5,000 rings a year are wanted to keep a thin brush cover from sliding off the rear of an instrument motor. The workshop takes the ring off at each inspection. The datum is the rear face of a flange on the motor's end shield, and distances run rearward.

- The flange is 18.25 mm across and takes the ring's tightening force.
- Behind it the shield has a groove to 0.9 mm, then an external thread M16 x 0.5 to 2.1 mm. A boss 15 mm across goes on to 3.4 mm, and the cap and screws on its end, which are no wider, reach 4.9 mm.
- The cover is a tube, 18.3 mm inside and 19 mm outside. It ends 0.1 mm ahead of the datum and must not be clamped.
- The motor's body is 20 mm in diameter, and the ring may not stand out beyond it.
- Tightening torque is 0.5 N m, applied from the rear with a simple spanner.
- The ring is visible, in dry indoor air.

The ring needs a fine thread, a flat face and a hold for a spanner. All of these come from turning and one milling cut, so it is made from free-cutting C360 brass and nickel plated.

It is 20 mm outside, level with the motor's body, so its front face spans the cover's whole 0.35 mm edge and blocks it. The same face seats on the flange, 0.1 mm behind the cover, so the tightening force goes into the shield.

The length is 2.1 mm, the full length of the shield's threaded end. The groove takes 0.9 mm of it, which leaves 1.2 mm of engaged thread, or 2.4 turns. That is short, but the ring only has to retain a cover.

One cut across the rear face, 1.5 mm wide and 0.6 mm deep, gives two opposite slots for the spanner and leaves 1.5 mm of brass below them. The spanner needs two prongs that straddle the shield's boss, as a straight blade would strike it.

CAD program (CadQuery, mm):

```python
"""Cover ring. Keeps the cover on. It is screwed against the rear shield's flange with 0.5 N m, and locked with lacquer. z = 0 at that face."""

import cadquery as cq

BODY_D = 20  # the motor's body, and the ring's outside
COVER_END = 41.1
RING_END = 43.2
EDGE = 0.15
RING_THREAD = 16
RING_SLOT_W = 1.5
RING_SLOT_DEPTH = 0.6

length = RING_END - COVER_END
result = (
    cq.Workplane("XY")
    .circle(BODY_D / 2)
    .extrude(length)
    .faces("<Z or >Z")
    .edges()
    .chamfer(EDGE)
    .faces(">Z")
    .workplane(origin=(0, 0, length))
    .hole(RING_THREAD)
    .faces(">Z")
    .workplane(origin=(0, 0, length))
    .rect(2 * BODY_D, RING_SLOT_W)
    .cutBlind(-RING_SLOT_DEPTH)
)
```
